Four track rollers hang under a 6063-T6 aluminium carriage, and a ring is needed between each roller and the carriage. Heights are from the beam's underside.

The carriage's underside is at 42 mm, with an 8 mm hole for the stud. The roller's inner ring, 6 mm bore and 10.5 mm outside, has its top at 40.5 mm. The roller's outer ring, 22 mm in diameter, turns 0.5 mm lower. The stud's journal is 5.98 mm and may lie 0.6 mm off the hole's centre.

An M6 nut at 8 N m clamps the stack. All four rollers must run at one height, and play must not grow as the joint settles. The user takes the stack apart to change rollers. 2,400 a year.

The nut's 8 N m clamps with about 8 / (0.2 x 0.006) = 6.7 kN, and the soft carriage is the weak side. A ring only as wide as the roller's 10.5 mm inner ring would press round the 8 mm hole with about 184 MPa, close to what 6063-T6 can take. Spread evenly over a 15 mm ring, the pressure would be 53 MPa. But through 1.5 mm of thickness the load spreads at about 45 degrees, from 10.5 to 13.5 mm, so about 72 MPa is the figure to count on, still well under half of the 184.

The ring is 1.5 mm thick, which fills the gap. It can be wider than the inner ring because the turning outer ring stands 0.5 mm lower. The 6.1 mm bore slips over the journal, and the ring still covers the hole when the journal is off centre.

It is turned from stainless 303 bar, which does not rust under the clamp. The parted face is ground, since the thickness sets each roller's height.

CAD program (CadQuery, mm):

```python
"""Roller spacer. z = 0 is its lower face, on the roller's inner ring, 40.5 mm above the beam's underside."""

import cadquery as cq

GUIDE_Z = 35
ROOF_Z = 42
ROLLER_BORE = 6
ROLLER_HUB_W = 11
ROLLER_Z = GUIDE_Z - ROLLER_HUB_W / 2
COLLAR_BORE, COLLAR_D, COLLAR_L = ROLLER_BORE + 0.1, 15, ROOF_Z - ROLLER_Z - ROLLER_HUB_W  # roller spacer
bore = COLLAR_BORE
outside = COLLAR_D
length = COLLAR_L

tube = cq.Workplane("XY").circle(outside / 2).circle(bore / 2).extrude(length)

result = tube
```
